Foot of a robot arm. Datum: underside z = 0, turning axis at x = y = 0.
- Below: three 80 mm pads, 30 mm high, tapped M20, at (−200, −185), (200, −185) and (0, 272). Locating pins, 10 mm thick and 12 mm high, at (−228, −185) and (200, −213).
- Above: a reducer's output, 170 mm across, face at z = 260, eight M12 threads on a 135 mm circle.
- Behind: a stop tower's foot, 144 × 48 mm, at (0, −226), z = 25; M16 threads at x ±50, 10 mm dowels at x ±22.
- A cable loop needs radius 120 to 185 free above z = 30. A sheet cover of 198 mm inner radius surrounds it from z = 36, on six M5 screws at z = 47, at 6.8°, 76.8°, 103.2°, 173.2°, 243.2° and 296.8° from the x axis.
- In the loop's well, on faces at z = 25: a cable clamp's M8 stud at (−126, −106) and an M6 earth screw at (75, −141).
- Loads: 3 kNm tipping; 16 kN sideways on the tower, 307 mm above its foot, in a crash.
- Oil mist, some water.
- 400 a year.

A crash puts 16 kN × 0.307 m = 4.9 kNm into the tower's foot, so I choose ductile iron, which yields before it cracks. Sand casting gives the hollow shape from one core.

A pillar rises through the cable loop to the reducer. Near its foot it is 216 mm across with 11 mm of wall, a section modulus of about 346 cm³, so 3 kNm makes only 9 MPa. At the top, eight screws pass from below through a 20 mm wall, and a 5 mm recess centres the reducer.

Three lobes reach the pads, with 32 mm of metal under each bolt head. One locating pin enters a round hole, the other a slot that points at the first, so an error in their spacing can't jam them. The rim is milled to 198 mm radius for the cover. Three 16 mm holes drain the cable well.

CAD program (CadQuery, mm):

```python
"""Base."""

import math
import cadquery as cq

PITCH = {3: 0.5, 4: 0.7, 5: 0.8, 6: 1, 8: 1.25, 10: 1.5, 12: 1.75, 16: 2, 20: 2.5}
CORE = {3: 2.5, 4: 3.3, 5: 4.2, 6: 5, 8: 6.8, 10: 8.5, 12: 10.2, 16: 14, 20: 17.5}
CLEAR = {3: 3.4, 4: 4.5, 5: 5.5, 6: 6.6, 8: 9, 10: 11, 12: 13.5, 16: 17.5, 20: 22}
STOCK = 3


def polar(r, angle):
    return r * math.cos(math.radians(angle)), r * math.sin(math.radians(angle))


def ring(circle, count, start=0):
    """Evenly spaced places on a pitch circle."""
    return [polar(circle / 2, start + 360 * k / count) for k in range(count)]


GEAR_OUTPUT, GEAR_DEPTH, GEAR_OUT_CIRCLE = 170, 60, 135
OUTPUT_SCREWS = 8
PILOT_DEPTH, HUB_T = 5, 20  # an output's recess, and the wall that its screws clamp

LEG_DX = 400
LEG_DY = 370
FRONT_FOOT_Y = 272
DOWEL_X = 28
FEET = [(-LEG_DX / 2, -LEG_DY / 2), (LEG_DX / 2, -LEG_DY / 2), (0, FRONT_FOOT_Y)]
DOWELS = [(-LEG_DX / 2 - DOWEL_X, -LEG_DY / 2), (LEG_DX / 2, -LEG_DY / 2 - DOWEL_X)]
DOWEL_SLOT_SIZE = (14, 10)
DOWEL_SLOT_DEPTH = 14
DOWEL_SLOT = cq.Plane(
    origin=(*DOWELS[1], 0),
    xDir=(DOWELS[1][0] - DOWELS[0][0], DOWELS[1][1] - DOWELS[0][1], 0),
    normal=(0, 0, 1),
)
A1_SEAT = 320
BASE_TOP = A1_SEAT + PILOT_DEPTH - GEAR_DEPTH
FOOT_R, FOOT_T, LOBE_R, LOBE_T, LOBE_H, BOLT_FACE_D = 212, 14, 46, 24, 32, 44
PILLAR_BORE, PILLAR_FACE_D = 104, 160
DRUM_R = 198
DRUM_Z = 36
DRUM_ARC = 166
RIM_H, DRUM_SCREW_Z, DRUM_SCREW_STEP = 58, 47, 70
DRUM_HALVES = [90 + side * (DRUM_ARC / 2 + 0.2) for side in (-1, 1)]
DRUM_SCREWS = [half + k * DRUM_SCREW_STEP for half in DRUM_HALVES for k in (-1, 0, 1)]
BOSS_Z = 25
BASE_EARTH = polar(160, -62)
WELL_DRAINS, WELL_DRAIN_D = ring(300, 3, 30), 16  # through the floor of the cable well
LOOP_R = 165
BASE_CLAMP_ANGLE = -140
BASE_CLAMP = polar(LOOP_R, BASE_CLAMP_ANGLE)
STOP_R = 226
TOWER_Z = 25
TOWER_W = 144
TOWER_D = 48
TOWER_FACE = (TOWER_W + 30, TOWER_D + 20, 12)
TOWER_SCREWS = [(50, -STOP_R), (-50, -STOP_R)]
TOWER_DOWELS = [(22, -STOP_R), (-22, -STOP_R)]
TOWER_SINK_D, TOWER_SINK = 26, 10
SPOT_D = 34


def outline(points):
    """A closed sketch. A third number rounds that corner."""
    corners = [p[:2] for p in points]
    sketch = cq.Sketch().polygon([*corners, corners[0]])
    for u, v, size in (p for p in points if len(p) > 2):
        sketch = sketch.reset().vertices(cq.NearestToPointSelector((u, v, 0))).fillet(size)
    return sketch.reset()


def oblong(length, width, radius):
    return cq.Sketch().rect(length, width).vertices().fillet(radius).reset()


def turned(profile):
    """Revolves a profile of (radius, z)."""
    return cq.Workplane("XZ").placeSketch(outline(profile)).revolve(360, (0, 0, 0), (0, 1, 0))


def teardrop(r1, r2, distance, origin):
    """Two circles on the x axis and the tangents between them."""
    lean = math.acos((r1 - r2) / distance)
    a = (r1 * math.cos(lean), r1 * math.sin(lean))
    b = (distance + r2 * math.cos(lean), r2 * math.sin(lean))
    return (
        cq.Workplane("XY", origin=origin)
        .moveTo(*a)
        .threePointArc((-r1, 0), (a[0], -a[1]))
        .lineTo(b[0], -b[1])
        .threePointArc((distance + r2, 0), b)
        .close()
    )


def boss(place, z, d, depth, stock=STOCK, lean=4):
    """A cast boss under a face that is machined later."""
    height = depth + stock
    foot_r = d / 2 + height * math.tan(math.radians(lean))
    return turned([(0, 0), (foot_r, 0), (d / 2, height), (0, height)]).translate((*place, z - depth))


def faced(places, z, d, height=STOCK + 2):
    """Cutters that stand on z."""
    return cq.Workplane("XY", origin=(0, 0, z)).pushPoints(places).circle(d / 2).extrude(height)


def drilled(places, z, d, depth):
    """Cutters that go down from z."""
    return faced(places, z - depth, d, depth)


def tapped(place, z, m, depth):
    """A blind thread, drilled three pitches deeper."""
    return drilled([place], z, m, depth).union(drilled([place], z, CORE[m], depth + 3 * PITCH[m]))


def bored(z, d, depth, lead=0.8):
    """A seat with its lead-in."""
    return turned(
        [(0, 0), (d / 2 + lead, 0), (d / 2, -lead), (d / 2, -depth), (0, -depth)]
    ).translate((0, 0, z))


def base_lobe(x, y):
    stub = turned([(0, 0), (LOBE_R - 7, 0), (LOBE_R - 9, LOBE_H + STOCK, 5), (0, LOBE_H + STOCK)])
    return (
        teardrop(150, LOBE_R, math.hypot(x, y) - 90, (90, 0, -STOCK))
        .extrude(LOBE_T + STOCK, taper=3)
        .faces(">Z")
        .edges()
        .fillet(5)
        .rotate((0, 0, 0), (0, 0, 1), math.degrees(math.atan2(y, x)))
        .union(stub.translate((x, y, 0)))
        .cut(cq.Workplane("XY").circle(DRUM_R - 5).extrude(50, both=True))
    )


def base_blank():
    blank = turned([
        (0, -STOCK), (FOOT_R, -STOCK), (FOOT_R - 1, FOOT_T + 4, 4), (DRUM_R + 4, FOOT_T + 5),
        (DRUM_R + 3, RIM_H), (DRUM_R - 10, RIM_H, 2), (DRUM_R - 12, FOOT_T, 5),
        (108, FOOT_T, 25), (96, 268), (0, 268),
    ])
    for foot in FEET:
        blank = blank.union(base_lobe(*foot))
    tower = (
        cq.Workplane("XY", origin=(0, 2.5 - STOP_R, -STOCK))
        .placeSketch(oblong(TOWER_W + 10, TOWER_D + 4, 8))
        .extrude(TOWER_Z + 2 * STOCK, taper=3)
    )
    blank = blank.union(tower)
    for place in (BASE_CLAMP, BASE_EARTH):
        blank = blank.union(boss(place, BOSS_Z, 24, 12))
    return blank


def base_core():
    return turned([
        (0, -40), (110, -40), (112, -STOCK), (112, 1), (97, 14, 12), (84, 237, 3),
        (PILLAR_BORE / 2 - STOCK, 237), (PILLAR_BORE / 2 - STOCK - 2, 295), (0, 295),
    ])


tower_face = (
    cq.Workplane("XY", origin=(0, -STOP_R - 8, TOWER_Z))
    .placeSketch(oblong(*TOWER_FACE))
    .extrude(12)
)
dowel_slot = cq.Workplane(DOWEL_SLOT).slot2D(*DOWEL_SLOT_SIZE).extrude(DOWEL_SLOT_DEPTH)

base = (
    base_blank()
    .cut(base_core())
    .cut(drilled([(0, 0)], 0, 700, STOCK + 2))
    .cut(faced([(0, 0)], BASE_TOP, 200))
    .cut(bored(BASE_TOP, GEAR_OUTPUT, PILOT_DEPTH))
    .cut(drilled([(0, 0)], BASE_TOP, PILLAR_BORE, 32))
    .cut(drilled([(0, 0)], BASE_TOP - PILOT_DEPTH - HUB_T, PILLAR_FACE_D, STOCK + 2))
    .cut(drilled(ring(GEAR_OUT_CIRCLE, OUTPUT_SCREWS, 22.5), BASE_TOP - PILOT_DEPTH, CLEAR[12], HUB_T))
    .cut(turned([(DRUM_R, DRUM_Z - 1), (DRUM_R + 20, DRUM_Z - 1), (DRUM_R + 20, 60), (DRUM_R, 60)]))
    .cut(tower_face)
    .cut(drilled(TOWER_SCREWS, TOWER_Z, CLEAR[16], 30))
    .cut(faced(TOWER_SCREWS, 0, TOWER_SINK_D, TOWER_SINK))
    .cut(faced(FEET, LOBE_H, BOLT_FACE_D))
    .cut(drilled(FEET, LOBE_H, CLEAR[20], LOBE_H))
    .cut(faced(DOWELS, 0, 10, 45))
    .cut(dowel_slot)
    .cut(drilled(WELL_DRAINS, FOOT_T, WELL_DRAIN_D, FOOT_T))
    .cut(drilled(TOWER_DOWELS, TOWER_Z, 10, 30))
    .cut(faced([BASE_CLAMP, BASE_EARTH], BOSS_Z, SPOT_D))
    .cut(tapped(BASE_CLAMP, BOSS_Z, 8, 14))
    .cut(tapped(BASE_EARTH, BOSS_Z, 6, 11))
)

drum_screw = cq.Workplane("YZ", origin=(DRUM_R + 1, 0, DRUM_SCREW_Z)).circle(5 / 2).extrude(-15)
for angle in DRUM_SCREWS:
    base = base.cut(drum_screw.rotate((0, 0, 0), (0, 0, 1), angle))

result = base
```
